One lead nut has to push two hanging legs sideways at once without skewing them. The legs' upper supports are 30 mm wide and centred 265 mm either side of the screw; each has M5 threads at 230 and 270 mm from the carriage's centre. The nut's holder is 32 mm wide, runs from 23 to 43 mm, and has two M4 threads at 33 mm, 20 mm apart. All these seats face down in one plane. Fixed parts come within 1 mm above that plane, and a fixed cover lies 8 mm below it out to 213 mm. The nut pushes with up to 200 N over 150 mm of travel. The yearly need is 120.

All the seats lie in one plane, so a flat T does the work, cut from 6 mm 6061-T6 plate and then drilled and countersunk.

The stem is 32 mm wide, like the nut's holder, and the crossbar is 70 mm wide and 560 mm long, out to the far faces of both supports. Two screws 40 mm apart at each end hold the legs square. The push comes midway between the legs: 200 N × 530/4 mm = 26.5 N m, or about 5 MPa in the 70 × 6 mm bar. Radii of 20 mm ease the corners where stem meets bar.

Thickness is limited by the cover: 6 mm leaves 2 mm over it. The M4 screws are countersunk for that reason, since they travel above the cover. The M5 heads stay outside its edge and can stand proud.

CAD program (CadQuery, mm):

```python
"""Tie plate."""

import cadquery as cq

CLEAR = {3: 3.4, 4: 4.5, 5: 5.5, 6: 6.6, 8: 9, 10: 11, 12: 13.5}  # ISO 273 clearance holes
ARM_Y = 265
LEG_D = 30
TIE_T, TIE_X, TIE_BOLTS = 6, (215, 285), (230, 270)
NUT_X = 23
NUT_L = 20
FORK_W = 32
FORK_BOLT = 10
SIDES = (1, -1)

y, w = ARM_Y + LEG_D / 2, FORK_W / 2
half = [(NUT_X, -w), (TIE_X[0], -w), (TIE_X[0], -y), (TIE_X[1], -y)]
underside = cq.Workplane(cq.Plane(origin=(0, 0, -TIE_T), xDir=(1, 0, 0), normal=(0, 0, -1)))

tie = (
    cq.Workplane("XY")
    .polyline([*half, *((u, -v) for u, v in half[::-1])])
    .close()
    .extrude(-TIE_T)
    .edges("|Z and (<X or >X or <Y or >Y)")
    .fillet(3)
    .edges("|Z")
    .edges(cq.selectors.BoxSelector((TIE_X[0] - 1, -w - 1, -TIE_T), (TIE_X[0] + 1, w + 1, 0)))
    .fillet(20)
    .pushPoints([(x, s * ARM_Y) for x in TIE_BOLTS for s in SIDES])
    .hole(CLEAR[5])
    .copyWorkplane(underside)
    .pushPoints([(NUT_X + NUT_L / 2, s * FORK_BOLT) for s in SIDES])
    .cskHole(CLEAR[4], CLEAR[4] + 2 * 2.25, 90)  # ISO 10642 M4
)

result = tie
```
